Under the nose and tail arms of our orchard sprayer hangs a nozzle carrier that must swing aside before the arm folds. Design its upper pivot.

Heights are below the arm tube's axis. A clamp holds a 4 mm tongue, up to 36 mm long, from 38 up to 26 mm, with M4 screws at 32 mm, 12 mm either side of the middle; its feet bear at 38 mm, out to 10 mm each side. The carrier's stem is a box, 25 mm along the tube and 15 mm across. It turns on an M5 bolt that lies along the tube at 64 mm, and reaches 20 mm above that bolt. A 1.5 mm rubber washer on each flank gives friction.

It hangs straight, swings 126° to one side only, and stops firmly at both ends. Worst case: a 50 N knock at a nozzle, 344 mm below the bolt. 40,000 a year.

The stem sticks up 20 mm past its bolt, and that end can do the stopping. A knock of 50 N at 344 mm comes back there as about 860 N.

I make a box-shaped clevis with one lip on the side to which the stem swings. Hanging, the stem's upper end leans on the lip's inner face. Swung 126°, the stem's flank meets the same lip from below, where it is cut to that angle. The lip is about 4 mm thick and tied to roof and both cheeks, so 860 N means only some 8 MPa in shear.

The gap between the cheeks is 27.6 mm. That leaves 1.3 mm per side for a 1.5 mm washer, and the squeeze gives the friction.

A380 is die cast with tongue and clevis in one. The block is 23.5 mm across, wide enough for the clamp's feet. Bolt and screw holes are drilled.

CAD program (CadQuery, mm):

```python
"""Carrier hanger. Clevis for a carrier's stem, which swings toward +y before its arm is folded. One lip stops it at both ends."""

import cadquery as cq

DRAFT = 0.5  # this casting is drawn with 0.5 throughout
CLEAR = {3: 3.4, 4: 4.5, 5: 5.5, 6: 6.6, 8: 9}
CLAMP_W, CLAMP_SCREW_X, CLAMP_SCREW_Z, CLAMP_LOW, TONGUE_T = 38, 12, 32, -38, 4
STEM_W = 25
STEM_T = 15
STEM_PIVOT = -64
CARRIER_SWING, STEM_TAIL, HANGER_W, HANGER_GAP = 126, 20, 36.4, 1.3  # swung so far, a carrier clears the folded side arms

TONGUE_TOP = -26.5

room, low, roof = STEM_W / 2 + HANGER_GAP, STEM_PIVOT - 9, STEM_PIVOT + STEM_TAIL + 1.7
back = STEM_T / 2 + 0.28

under_lip = (
    cq.Workplane("XY")
    .box(60, 60 + STEM_T / 2 + 0.03, 120, centered=(True, False, True))
    .translate((0, -60, 0))
    .rotate((0, 0, 0), (1, 0, 0), CARRIER_SWING)
    .translate((0, 0, STEM_PIVOT))
)

body = (
    cq.Workplane("XY", origin=(0, 0, CLAMP_LOW))
    .placeSketch(cq.Sketch().rect(HANGER_W, 23.5).vertices().fillet(2))
    .extrude(low - CLAMP_LOW, taper=DRAFT)
)
tongue = (
    cq.Workplane("XY", origin=(0, 0, CLAMP_LOW))
    .rect(CLAMP_W - 2, TONGUE_T)
    .extrude(TONGUE_TOP - CLAMP_LOW, taper=DRAFT)
)
stem_pocket = (
    cq.Workplane("XY", origin=(0, (back - 20) / 2, low))
    .rect(2 * room, back + 20)
    .extrude(roof - low, taper=DRAFT)
)
swing_pocket = (
    cq.Workplane("XY", origin=(0, 10, low))
    .rect(2 * room, 20)
    .extrude(roof - low, taper=DRAFT)
    .intersect(under_lip)
)

tongue_holes = (
    cq.Workplane("XZ")
    .pushPoints([(-CLAMP_SCREW_X, -CLAMP_SCREW_Z), (CLAMP_SCREW_X, -CLAMP_SCREW_Z)])
    .circle(CLEAR[4] / 2)
    .extrude(4, both=True)
)
pivot_hole = cq.Workplane("YZ", origin=(0, 0, STEM_PIVOT)).circle(5.1 / 2).extrude(20, both=True)

result = (
    body.union(tongue)
    .cut(stem_pocket)
    .cut(swing_pocket)
    .cut(tongue_holes)
    .cut(pivot_hole)
)
```
